A 750 W servo motor turns a robot's turret through this pinion. The motor hangs shaft down; its shaft is 19 mm in diameter and 35 long, with a key 6 mm wide that rises 2.5 mm and lies 11 to 33 mm from the motor's flange. The mating gear has 104 teeth, module 1.5, 20°, is 97.5 mm away between centres and lies 23 to 35 mm from the flange. Motor and pinion are lowered together through a 46 mm bore. Peak torque is 7.2 N m with frequent reversals, speed up to 3,700 rpm, and the pinion must not creep along the shaft. 1,500 are made each year.

The centre distance leaves 2 × 97.5 / 1.5 − 104 = 26 teeth. Their tip circle is 42 mm, which passes the 46 mm bore with 2 mm to spare all round.

The teeth run from 22 to 36 mm, 1 mm beyond the gear at each end. Behind them a plain hub of 33 mm reaches back to 6 mm from the flange. It gives the shaft a long bore to sit in and makes room for an M5 set screw 14 mm from the flange, a quarter turn from the keyway, which stops the pinion creeping.

The key carries 7.2 / 0.0095 = 760 N, about 19 MPa on its straight flank. The keyway leaves 4.2 mm of hub and 5.3 mm under the tooth roots. The pinion's teeth mesh four times as often as the gear's, so it is hobbed from 42CrMo4 and hardened.

The model, in CadQuery:

```python
"""Turn pinion. z = 0 is the motor's flange; +z runs along the shaft, which is down in the robot."""

import math
import cadquery as cq


def polar(r, angle):
    return r * math.cos(math.radians(angle)), r * math.sin(math.radians(angle))


BACKLASH = 0.08
KEY_RISE = 2.5  # DIN 6885, 6 x 6
SHAFT, KEY = 19, 6
MODULE, TEETH = 1.5, 26
TIP = MODULE * (TEETH + 2)
START, GEAR_START, END = 6, 22, 36
HUB, EDGE = 33, 0.5


def turned():
    """The turned blank, with its edges chamfered."""
    bore, hub, tip = SHAFT / 2, HUB / 2, TIP / 2
    return (
        cq.Workplane("XZ")
        .polyline([
            (bore + EDGE, START),
            (hub - EDGE, START),
            (hub, START + EDGE),
            (hub, GEAR_START),
            (tip - EDGE, GEAR_START),
            (tip, GEAR_START + EDGE),
            (tip, END - EDGE),
            (tip - EDGE, END),
            (bore + EDGE, END),
            (bore, END - EDGE),
            (bore, START + EDGE),
        ])
        .close()
        .revolve(360, (0, 0, 0), (0, 1, 0))
    )


def cut_teeth(body):
    """Involute teeth of 20 degrees, one of them on +X."""
    pitch, pressure = MODULE * TEETH / 2, math.radians(20)
    base, root, tip = pitch * math.cos(pressure), pitch - 1.25 * MODULE, pitch + 1.1 * MODULE

    def half(r):
        roll = math.acos(min(base / r, 1))
        return math.degrees((math.pi * MODULE / 2 - BACKLASH) / (2 * pitch) + math.tan(pressure) - pressure - math.tan(roll) + roll)

    radii = [base, pitch, tip]
    right, left = [[polar(r, side * (180 / TEETH - half(r))) for r in radii] for side in (-1, 1)]
    floor = [polar(root, side * (180 / TEETH - half(root))) for side in (-1, 1)]
    gap = (
        cq.Workplane("XY", origin=(0, 0, GEAR_START))
        .moveTo(*right[0])
        .threePointArc(right[1], right[2])
        .lineTo(*left[2])
        .threePointArc(left[1], left[0])
        .lineTo(*floor[1])
        .lineTo(*floor[0])
        .close()
        .extrude(END - GEAR_START)
    )
    for k in range(TEETH):
        body = body.cut(gap.rotate((0, 0, 0), (0, 0, 1), (k + 0.5) * 360 / TEETH))
    return body


keyway = cq.Workplane("XY", origin=(SHAFT / 2, 0, 0)).rect(2 * KEY_RISE + 0.6, KEY).extrude(END)
set_screw = cq.Workplane("XZ", origin=(0, HUB / 2, 14)).circle(5 / 2).extrude(7.5)

pinion = cut_teeth(turned()).cut(keyway).cut(set_screw)

result = pinion
```
